This piece links the wrist ball of a holding arm to a detachable endoscope clamp. It goes through the autoclave, and gloved hands touch it. We build 150 a year.

From the wrist's centre, x toward the scope and z up: the ball ends at x = 13.2, with 12 radial face teeth (60 degree gaps, pitch plane x = 12.8) and an M4 thread. Only a neck up to 8.5 mm thick can pass the wrist's mouth when it swings 33 degrees. The mouth's dome has a 16.3 mm radius; the housing behind it is 38 mm across, with its face at x = 5.5.

The clamp has a male dovetail, 60 degrees, 19.9 mm wide, 7 mm high and 20 mm long, its wide face at x = 23.5. It slides in along y, and must go in one way up only. It has a groove for a 2.5 mm pin at y = 7.5, z = -5, and a pocket on top, at x = 27, for a 5 mm screw. The scope loads it with 20 N at x = 109.

It must come off for the autoclave, so one M4 countersunk screw holds it to the ball, and 12 matching teeth take the twist. The neck is 8.5 mm, the most the mouth allows. Just behind the teeth, 20 N x 95 mm on the drilled section (56 mm³) gives 34 MPa.

Behind the dovetail the body starts at x = 19.5. That is 3.2 mm clear of the dome, and its lower corner still misses the housing's face at 33 degrees.

The female dovetail is 20 mm wide, 0.1 mm over the clamp's. A hole in its floor takes the pin that ends the slide and refuses the clamp upside down. The body rises to z = 21.5, which gives the M5 thumbscrew 11.5 mm of thread.

I mill it from 316 stainless, for repeated steam and detergent. It is tumbled before polishing, so that no edge cuts a glove.

The model, in CadQuery:

```python
"""Coupling."""

from math import radians, tan
import cadquery as cq

GRIP = 0.02  # a bought pin's seat is reamed so much under the pin
CLEARANCE = {2: 2.4, 2.5: 2.9, 3: 3.4, 4: 4.5, 5: 5.5, 6: 6.6, 10: 10.5}  # ISO 273
SUNK_HEAD = {2: 4.48, 2.5: 5.6, 3: 6.72, 4: 8.96, 5: 11.2}  # ISO 10642
DOWEL_D = 2.5
TOOTH_ANGLE = 60
DOVETAIL_ANGLE = 60
DOVETAIL_DEPTH = 6
WRIST_STEM = 8.5  # the neck's diameter
BALL_FLAT = 13.2
STEM_TEETH = 12
STEM_TIP = 0.4
STEM_M = 4
STEM_GAPS = (5.3, 1.2)
SLIDE_STOP = (7.5, -5)
COUPLING_BACK, COUPLING_FLOOR, COUPLING_LIP, COUPLING_FRONT = 19.5, 23.5, 30, 32
COUPLING_W, COUPLING_BOTTOM, COUPLING_TOP, COUPLING_SHOULDER, SLIDE_W = 20, -13.5, 21.5, 14, 20
THUMB_M = 5
THUMB_X = 27
COUPLING_TEETH = cq.Plane(origin=(BALL_FLAT - STEM_TIP, 0, 0), xDir=(0, 0, 1), normal=(-1, 0, 0))


def tooth_slope(count):
    """The roots of face teeth fall away from the centre of their pitch plane."""
    return tan(radians(90 / count)) / tan(radians(TOOTH_ANGLE / 2))


def tooth_gaps(plane, count, radii, between=False):
    """Radial V gaps in a face that looks up, with z = 0 as pitch plane. The first lies on x, or half a pitch on."""
    (start, end), slope, half = radii, tooth_slope(count), 2 * tan(radians(TOOTH_ANGLE / 2))
    root = -end * slope
    section = cq.Wire.makePolygon(
        [cq.Vector(end, 0, root), cq.Vector(end, half, root + 2), cq.Vector(end, -half, root + 2)], close=True)
    gap = cq.Solid.extrudeLinear(section, [], cq.Vector(start - end, 0, (end - start) * slope))
    turns = [cq.Location((0, 0, 0), (0, 0, 1), (k + between / 2) * 360 / count) for k in range(count)]
    return cq.Workplane("XY").newObject([gap.moved(plane.location * turn) for turn in turns])


flank = SLIDE_W / 2 - DOVETAIL_DEPTH / tan(radians(DOVETAIL_ANGLE))

coupling = (
    cq.Workplane("XZ")
    .polyline([
        (COUPLING_BACK, COUPLING_BOTTOM), (COUPLING_LIP, COUPLING_BOTTOM), (COUPLING_LIP, 0), (COUPLING_FRONT, 0),
        (COUPLING_FRONT, COUPLING_TOP), (COUPLING_FLOOR - 0.5, COUPLING_TOP), (COUPLING_BACK, COUPLING_SHOULDER)])
    .close()
    .extrude(COUPLING_W / 2, both=True)
    .edges("|Y").filter(lambda e: abs(e.Center().z) > 1)
    .fillet(0.8)
)

# dovetail slot, open to the front
slot = (
    cq.Workplane("XZ")
    .polyline([
        (COUPLING_FLOOR, -SLIDE_W / 2), (COUPLING_FLOOR + DOVETAIL_DEPTH, -flank),
        (COUPLING_FLOOR + COUPLING_FRONT, -flank), (COUPLING_FLOOR + COUPLING_FRONT, flank),
        (COUPLING_FLOOR + DOVETAIL_DEPTH, flank), (COUPLING_FLOOR, SLIDE_W / 2)])
    .close()
    .extrude(COUPLING_W, both=True)
)
coupling = coupling.cut(slot)

# neck
neck_end = BALL_FLAT - 2 * STEM_TIP
neck = cq.Workplane("YZ", origin=(neck_end, 0, 0)).circle(WRIST_STEM / 2).extrude(COUPLING_BACK - neck_end)
coupling = coupling.union(neck)

# countersunk screw hole and the seat of the slide's stop pin
coupling = (
    coupling.copyWorkplane(cq.Workplane("YZ", origin=(COUPLING_FLOOR, 0, 0)))
    .pushPoints([(0, 0)])
    .cskHole(CLEARANCE[STEM_M], SUNK_HEAD[STEM_M] + 2 * 0.2, 90)
    .pushPoints([SLIDE_STOP])
    .hole(DOWEL_D - GRIP)
)

coupling = coupling.cut(tooth_gaps(COUPLING_TEETH, STEM_TEETH, STEM_GAPS, between=True))

# thumbscrew
coupling = (
    coupling.copyWorkplane(cq.Workplane("XY", origin=(0, 0, COUPLING_TOP)))
    .pushPoints([(THUMB_X, 0)])
    .hole(THUMB_M, COUPLING_TOP)
)

result = coupling
```
